This cover seals the mains box of an outdoor car charger (IP54, -25 to 40 °C). Through a window in the metal front plate it also shows a status light and lets a card reader work.

Sizes are in mm from the middle of the box's opening and its rim's face, z outward.

- **Rim:** opening 224 x 226, outside 260 x 262. A 4 wide foam frame starts 0.5 outside the opening and pushes back with 130 N.
- **Screws:** M4 at (±119.5, ±120.5), (±119.5, 0), (0, ±120.5), in 7 mm brass sleeves that stop the cover at z = 2.
- **Front plate:** z = 11 to 13. Window 42 wide, sill y = -25, eaves 7, ridge 22. A 0.5 film must end flush in it. Unscrewed, the plate (5 N) hangs there.
- **Reader coil:** front at z = 11, inside the window.
- **Light board:** front at z = -4.5, screws at (±30, 37), (±30, -43); lead clip at (-13, -65), same height.

The window takes IK10 blows, 20 J. 4,000 a year.

Light and the reader's field must pass, and the window must survive a 20 J blow, so the cover is clear polycarbonate. The V0 grade suits a box with mains in it. Injection moulding forms lens, lip and bosses in one shot.

The lens stands up through the plate's window with a gap of 1 mm all round. Its face lies at z = 12.5, so the film ends flush. Its wall is 1.5 mm, which puts the coil at z = 11. Its sides have 2° of draft.

Between the screws, about 120 mm apart, the foam lifts the rim. A lip, 6 mm deep, stiffens it right beside the foam. The lip also centres the cover in the opening, 1 mm clear on each side. The rim is 2.5 mm thick; the middle is raised by as much on a 45° step, which stiffens the panel without a thicker wall.

Five bosses, 9 mm long, reach back to the board and the clip. Their 2.4 mm pilot holes take 2.9 mm thread-forming screws.

CAD program (CadQuery, mm):

```python
"""Inner cover. A clear pan; its rim squeezes the gasket until the sleeves meet the body. The front plate hangs on its lens while unscrewed.

The part is drawn from the middle of the box's opening; its z = 0 is the back of the cover's rim, 2 mm out from the face of the box's rim.
Among the constants, heights (FLOOR_Y to CLIP_AT) count from the charger's lower edge, and RIM_Z, COVER_Z and DEPTH from the wall.
"""

from math import radians, tan

import cadquery as cq

DEPTH = 110
BODY_W = 260
FLOOR_Y, CEILING_Y, RIM_Z, RIM_W = 12, 274, 97, 18
COVER_Y, COVER_W, COVER_H, COVER_T = (FLOOR_Y + CEILING_Y) / 2, 255, 257, 2.5
OPENING_W, OPENING_H = BODY_W - 2 * RIM_W, CEILING_Y - FLOOR_Y - 2 * RIM_W
RIM_SCREW_IN = 10.5
COVER_SCREWS = [(i * (BODY_W / 2 - RIM_SCREW_IN), j * (COVER_Y - FLOOR_Y - RIM_SCREW_IN)) for i in (-1, 0, 1) for j in (-1, 0, 1) if i or j]
SQUEEZED = 2
COVER_Z, PANEL_RISE, PANEL_IN, COVER_LIP = RIM_Z + SQUEEZED, 2.5, 17, 6
SLEEVE_D = 7
PILOT_D, BOSS_D = 2.4, 6  # for 2.9 thread-forming screws
WINDOW, WINDOW_Y = (42, 32, 47), 118  # wide, to the eaves, to the ridge; its sill
LIGHT_Y = 140
LENS_GAP, LENS_T, LENS_DRAFT, DIFFUSER_T = 1, 1.5, 2, 0.5  # a lens of the inner cover stands in the window
LENS_TOP = DEPTH - DIFFUSER_T - COVER_Z
LIGHT_HOLES = (60, 80)
LIGHT_BOSS = 9
CLIP_AT = (-13, 78)
DRAFT = 0.6


def gable(wide, eaves, ridge, inset, spread):
    """The window's outline, inset and rounded, then spread outward by the draft."""
    outline = (
        cq.Workplane("XY")
        .polyline([(-wide / 2, 0), (wide / 2, 0), (wide / 2, eaves), (0, ridge), (-wide / 2, eaves)])
        .close()
        .offset2D(spread - inset, "intersection")
    )
    return cq.Sketch().face(outline.val()).vertices().fillet(wide / 14 + spread)


def slab(w, h, r, z, tall, taper):
    """A drafted plate with rounded corners, w by h at z."""
    outline = cq.Sketch().rect(w, h).vertices().fillet(r)
    return cq.Workplane("XY", origin=(0, 0, z)).placeSketch(outline).extrude(tall, taper=taper)


def pegs(places, d, z0, z1):
    """Drafted pegs or holes, d across at z0, that narrow toward z1."""
    tall = abs(z1 - z0)
    peg = cq.Solid.makeCone(
        d / 2,
        d / 2 - tall * tan(radians(DRAFT)),
        tall,
        cq.Vector(0, 0, z0),
        cq.Vector(0, 0, 1 if z1 > z0 else -1),
    )
    return cq.Workplane("XY").pushPoints(places).eachpoint(lambda loc: peg.moved(loc))


def about(middle, pitch):
    return [(middle[0] + i * pitch[0] / 2, middle[1] + j * pitch[1] / 2) for i in (-1, 1) for j in (-1, 1)]


LIGHT_SCREWS, CLIP_SCREW = about((0, LIGHT_Y - COVER_Y), LIGHT_HOLES), (CLIP_AT[0], CLIP_AT[1] - COVER_Y)


def lens(depth):
    """The lens on the inner cover, or what lies so deep under its skin."""
    tall = LENS_TOP - depth - PANEL_RISE
    foot = gable(*WINDOW, LENS_GAP + depth, tall * tan(radians(LENS_DRAFT)))
    return (
        cq.Workplane("XY", origin=(0, WINDOW_Y - COVER_Y, PANEL_RISE))
        .placeSketch(foot)
        .extrude(tall, taper=LENS_DRAFT)
    )


# plate with a raised panel, hollow behind
panel_in, hollow_in = PANEL_IN, PANEL_IN + 1.5
cover = (
    slab(COVER_W, COVER_H, 6, 0, COVER_T, 1)
    .union(slab(COVER_W - 2 * panel_in, COVER_H - 2 * panel_in, 8, COVER_T, PANEL_RISE, 45))
    .cut(slab(COVER_W - 2 * hollow_in, COVER_H - 2 * hollow_in, 8, 0, PANEL_RISE, 45))
)

# lip, drafted on both sides
lip_draft = COVER_LIP * tan(radians(1))
lip = slab(OPENING_W - 2, OPENING_H - 2, 9, 0, -COVER_LIP, 1).cut(
    slab(
        OPENING_W - 5.4 + 2 * lip_draft,
        OPENING_H - 5.4 + 2 * lip_draft,
        7.3 + lip_draft,
        -COVER_LIP,
        COVER_LIP,
        1,
    )
)

sleeve_holes = cq.Workplane("XY").pushPoints(COVER_SCREWS).circle(SLEEVE_D / 2).extrude(COVER_T)
screws = [*LIGHT_SCREWS, CLIP_SCREW]

result = (
    cover.union(lip)
    .union(lens(0))
    .cut(lens(LENS_T))
    .cut(sleeve_holes)
    .union(pegs(screws, BOSS_D, PANEL_RISE, PANEL_RISE - LIGHT_BOSS))
    .cut(pegs(screws, PILOT_D, PANEL_RISE - LIGHT_BOSS, PANEL_RISE))
)
```
